This pipe brings hot compressed air (80 °C, 14 bar design pressure) from a fitting at the back of an air dryer and shares it among nine coil tubes.

Datum: the end of the lowest coil tube; x outboard along that tube, y to the rear, z up, in mm.
- Coil tubes: copper, 8 outside, nine in a vertical line at 25 pitch, pointing along +x. They are brazed in.
- Supply: a cutting-ring fitting for 28 mm pipe, axis along y at x -7, z 303.25. The pipe enters it forward to rear, 23 deep, and stops at y 235.7. The fitting needs a straight, round end, backed from inside by a knurled brass liner 25 long.
- A brazed plug 5 thick closes the lower end.
- The cabinet wall stands at x 38.
- Flow: 75 CFM of free air. Output: 1200 a year.

Header and supply pipe can be one piece: a 28 × 1 mm copper tube, mandrel bent and then drilled in a jig. That saves a joint, and copper brazes readily to the coil's tubes.

The vertical leg stands at x 11. Each coil tube then reaches 2 mm into the bore, enough for a braze fillet without blocking the way. Nine 8.1 mm holes go through the near wall only, 0.1 mm over the tube for the braze. The pipe starts 11 mm below the centre of the first hole, which leaves about 2 mm between hole and plug.

At the top it bends to the rear at 45 mm radius, leans inward by 18 mm to meet the fitting's axis, and straightens for its last 50 mm, so the ring grips round pipe.

Hoop stress is 1.4 × 13 / 1 = 18 MPa. Between holes, 16.9 of every 25 mm remain: 27 MPa, against a yield near 60 for soft copper.

CAD program (build123d, mm):

```python
"""Inlet header. Its origin is the centre of the pipe's lower end, at x 11, y 0, z -11 from the brief's datum; the axes point the same way."""

from build123d import *

COIL_Z = 546  # height of the coil's middle above the floor
NPT_GRIP = 17
BRAZE_PLAY = 0.1
PORT_Y = 144
INLET_Z = 843
INLET_BACK_X = 209
TUBE_D = 8
TUBE_PITCH = 25
ROW_PITCH = 21.65
CONDENSER_TUBES, COOLER_TUBES, ROWS = 8, 9, 3
ROW_Y = [-186 + row * ROW_PITCH for row in range(ROWS)]
PACK_Z = COIL_Z - (CONDENSER_TUBES + COOLER_TUBES) * TUBE_PITCH / 2
AIR_PIPE_D, AIR_PIPE_WALL, AIR_PIPE_R = 28, 1, 45
HEADER_X = 192
HEADER_END = 11
HEADER_SET_Y = 40
ELBOW_LEG, STREET_LEG = 38, 52  # 1 NPT malleable elbows, ASME B16.3
COUPLING_STOP = 13
X = Vector(1, 0, 0)
ON_FLOOR = (Align.CENTER, Align.CENTER, Align.MIN)
CUT = Mode.SUBTRACT


def tube_at(row, k):
    """y and z of the k-th tube from the bottom; the middle row stands half a pitch higher."""
    return ROW_Y[row], PACK_Z + TUBE_PITCH * (k + 0.25 + row % 2 / 2)


COOLER = range(CONDENSER_TUBES, CONDENSER_TUBES + COOLER_TUBES)
STREET_ELBOW_X = INLET_BACK_X + NPT_GRIP - STREET_LEG
INLET_HEADER = [(HEADER_X, ROW_Y[2], tube_at(2, COOLER[0])[1] - HEADER_END), (HEADER_X, ROW_Y[2], INLET_Z), (STREET_ELBOW_X, HEADER_SET_Y, INLET_Z),
                (STREET_ELBOW_X, PORT_Y - ELBOW_LEG - COUPLING_STOP, INLET_Z)]


def drill(d, starts, way, depth):
    """Round holes from each start along way."""
    with Locations(*[Plane(start, z_dir=way) for start in starts]):
        Cylinder(d / 2, depth, align=ON_FLOOR, mode=CUT)


def bent_tube(points, d, wall, radius):
    """A tube through the corner points, with its origin at the first."""
    way = [Vector(p) - Vector(points[0]) for p in points]
    with BuildPart() as tube:
        with BuildLine():
            FilletPolyline(*way, radius=radius) if len(way) > 2 else Line(*way)
        with BuildSketch(Plane(way[0], z_dir=way[1])):
            Circle(d / 2)
            Circle(d / 2 - wall, mode=CUT)
        sweep()
    return tube.part


points = INLET_HEADER
row = 2
way = -X

with BuildPart() as part:
    add(bent_tube(points, AIR_PIPE_D, AIR_PIPE_WALL, AIR_PIPE_R))
    drill(TUBE_D + BRAZE_PLAY, [(0, 0, tube_at(row, k)[1] - points[0][2]) for k in COOLER], way, AIR_PIPE_D)

result = part.part
```
